- Two of these carry the motor base behind a granulator's cutting chamber, one on each side: 80 a year.
- Datum: rotor axis. Distances run rearward along a plane through it that slopes down by 22.5°.
- Each arm joins the inner face of a 40 mm side plate of S355, 400 mm from the machine's middle. Just under the plane, the right plate ends at about 673 mm; the left one runs on to 770 mm.
- The motor base lies on the plane with two cross beams, each 80 mm wide. Their M12 threads stand at 700 and 875 mm, 380 mm to either side of the middle. The screws come from below.
- Motor and base weigh about 310 kg, centred some 900 mm behind the axis, measured level. At the motor's peak the belts add a pull of at least 2.5 x 194 N·m / 0.09 m = 5.4 kN towards the rotor.
- The motor runs at 1,475 rpm; vibration and dust.

An arm has to reach 200 mm past the right side plate and hold a heavy motor there. I saw it from 40 x 40 mm S355 bar, 358 mm long. The section needs no forming, only holes, and the steel welds to the plate.

It starts at 540 mm, so about 130 mm lie along the right plate for the weld, and ends at 898 mm, just behind the outer screw.

The weakest section is at the inner screw, where a 13.5 mm hole leaves 26.5 mm of width. Even with the whole weight on one arm, the stress there is 3,040 N x 260 mm / 7,070 mm³ = 112 N/mm². That leaves a reserve for the belts and for vibration, which has to be tested.

The outer hole is counterbored 13 mm deep from below. Three M12 threads run across the arm.

The part in build123d (millimetres):

```python
"""Motor arm.

x runs rearward from its front end, which lies 540 mm from the rotor axis along the sloping plane.
y stands square on that plane, which lies at y = 20, the arm's top. z runs across the machine, from the arm's middle.
"""

from build123d import *

CLEAR = {4: 4.5, 5: 5.5, 6: 6.6, 8: 9, 10: 11, 12: 13.5, 16: 17.5}  # ISO 273, medium
BASE_H = 40  # of arms and cross beams alike
MOTOR_ARM_U, MOTOR_ARM_HOLES = (540, 898), (725, 780, 845)
BASE_BEAM_U = (700, 875)
BASE_SCREW_SINKS = (0, 13)
LOW = (Align.CENTER, Align.CENTER, Align.MIN)
UP = (0, 0, 1)
CUT = Mode.SUBTRACT


def block(xs, ys, zs, mode=Mode.ADD):
    with Locations((min(xs), min(ys), min(zs))):
        Box(*(abs(b - a) for a, b in (xs, ys, zs)), align=Align.MIN, mode=mode)


def both(half):
    return (-half, half)


def aim(point, way):
    return Plane(origin=point, z_dir=way).location


def drill(points, way, diameter, depth):
    with Locations(*[aim(p, way) for p in points]):
        Cylinder(diameter / 2, depth, align=LOW, mode=CUT)


start = MOTOR_ARM_U[0]
with BuildPart() as arm:
    block((0, MOTOR_ARM_U[1] - start), both(BASE_H / 2), both(BASE_H / 2))
    drill([(u - start, 0, -BASE_H / 2) for u in MOTOR_ARM_HOLES], UP, 12, BASE_H)
    drill([(u - start, BASE_H / 2, 0) for u in BASE_BEAM_U], (0, -1, 0), CLEAR[12], BASE_H)
    drill([(BASE_BEAM_U[1] - start, -BASE_H / 2, 0)], (0, 1, 0), 20, BASE_SCREW_SINKS[1])

result = arm.part
```
